This is the front body of a hot-swap drive carrier; a lever, a button and a spring work inside it. y runs back from the rack's face, z up from the server's underside.
- Cage: carriers at 17.2 pitch stop on its front edges, at y = 7, z = 10 and 83. Behind, 72.3 is clear.
- Opening in the server's front: z = 6 to 86.6.
- Steel tray, 0.8 thick, on one side; 2.5 mm holes, sunk to 3.4, at (y, z) = (8, 18) and (12, 68.8). Carrier width with tray: 15.9. The drive starts at y = 20.4.
- Lever, 13.2 wide, on a pressed 2 mm pin at (2, 78). Shut, its back lies at y = -2; open 50°, its sole lies at z = 71.
- Spring leg bears backward at y = 5.1, z = 69 to 71.
- Button foot: y = 15 to 17, z = 13.8 to 24.2. Its pad, at y = -2.2, may travel 3.
- Flame-retardant, 35 °C air.
- 72,000 a year.

So many seats in one small body, 72,000 times a year, mean injection moulding, in flame-retardant PC-ABS. Everything rises from one 1.5 mm side wall in the same direction, so the mould opens straight without slides. Ribs are about as thick as the wall and have 0.5° of draft.

The front is 79 mm high and overlaps the cage's edges, which stop the carrier. Behind y = 7 the body narrows to 69.8 mm and clears the cage's floor and roof.

Each rib has one job: one carries the shut lever, one the spring's leg, one stops the open lever at z = 71, and one stops the button's pad at y = 0.8. A pocket takes the button's foot from the side, and the tray then closes it.

Two 4 mm posts end in 2.4 mm pegs, which are heat-staked into the tray's sunk holes and finish flush. The pin presses into a 1.98 mm hole.

The model, in CadQuery:

```python
"""Bezel. Drawn on its side: x and y here are the brief's y and z, and z runs from the side wall's inner face towards the tray.
With tail = 0 its pegs are drawn as heat-staked in the tray; with a longer tail, as moulded."""

import cadquery as cq

CARRIER_W = 15.9
CARRIER_Z = (7, 86)
FACE_Y = -4
CAGE_Y = (7, 125)
CAGE_Z = 46.4
DRIVE_Y = 20.4
TRAY_T = 0.8
TRAY_H = 71.8
BEZEL_WALL, PIVOT, PIN_D, POSTS, PEG_D, PEG_SINK = 1.5, (2, 78), 2, [(8, 18), (12, 68.8)], 2.4, 3.4
BEZEL_H = CARRIER_W - TRAY_T - BEZEL_WALL
COIL_R = 2.8
COIL_WIRE = 0.6
FLEXURE_ROOT = (15, 23.6)
LEVER_STOP_Z = 71
DRAFT = 0.5


def span(middle, size):
    return middle - size / 2, middle + size / 2


def patch(sketch, x, y, mode="a"):
    """A rectangle between two x and two y."""
    middle = (sum(x) / 2, sum(y) / 2)
    return sketch.push([middle]).rect(abs(x[1] - x[0]), abs(y[1] - y[0]), mode=mode).reset()


tail = 0

(low, high), stop, rear = CARRIER_Z, CAGE_Y[0], DRIVE_Y - 1
(root_y, root_z), seat = FLEXURE_ROOT, PIVOT[0] + COIL_R + COIL_WIRE / 2

plate = cq.Sketch()
patch(plate, (FACE_Y, stop), CARRIER_Z)
patch(plate, (stop, rear), span(CAGE_Z, TRAY_H - 2 * TRAY_T - 0.4))
plate.push([PIVOT]).circle(PIN_D / 2 - 0.01, mode="s").reset().clean()

ribs = cq.Sketch()
patch(ribs, (FACE_Y, stop), (low, low + 1.6))
patch(ribs, (FACE_Y, stop), (high - 1.6, high))
patch(ribs, (FACE_Y + 2.05, rear), (31, 32.6))  # the shut lever lies on this rib
patch(ribs, (seat, seat + 1.5), (66, LEVER_STOP_Z))  # seat of the spring
patch(ribs, (seat, POSTS[1][0] + 1.5), (LEVER_STOP_Z - 1.6, LEVER_STOP_Z))  # stop of the open lever
patch(ribs, (0.8, 2.4), (low + 1, 13))  # stop of the button
patch(ribs, (root_y - 1.6, rear - 0.2), (12.2, root_z - 2.6))  # pocket for the button's root
patch(ribs, (root_y + 0.4, rear - 0.2), (13, root_z + 2.2))
patch(ribs, (root_y, root_y + 2), (13.8, root_z + 0.6), "s")
ribs.push(POSTS).circle(2).reset().clean()

bezel = (
    cq.Workplane("XY")
    .placeSketch(plate)
    .extrude(-BEZEL_WALL)
    .union(cq.Workplane("XY").placeSketch(ribs).extrude(BEZEL_H, taper=DRAFT))
    .union(
        cq.Workplane("XY", origin=(0, 0, BEZEL_H))
        .pushPoints(POSTS)
        .circle(PEG_D / 2)
        .extrude(TRAY_T + tail)
    )
)
if not tail:
    head_h = (PEG_SINK - PEG_D) / 2 - 0.05
    head = cq.Solid.makeCone(PEG_D / 2, PEG_SINK / 2 - 0.05, head_h)
    bezel = bezel.union(
        cq.Workplane("XY", origin=(0, 0, BEZEL_H + TRAY_T - head_h))
        .pushPoints(POSTS)
        .eachpoint(lambda loc: head.moved(loc))
    )

result = bezel
```
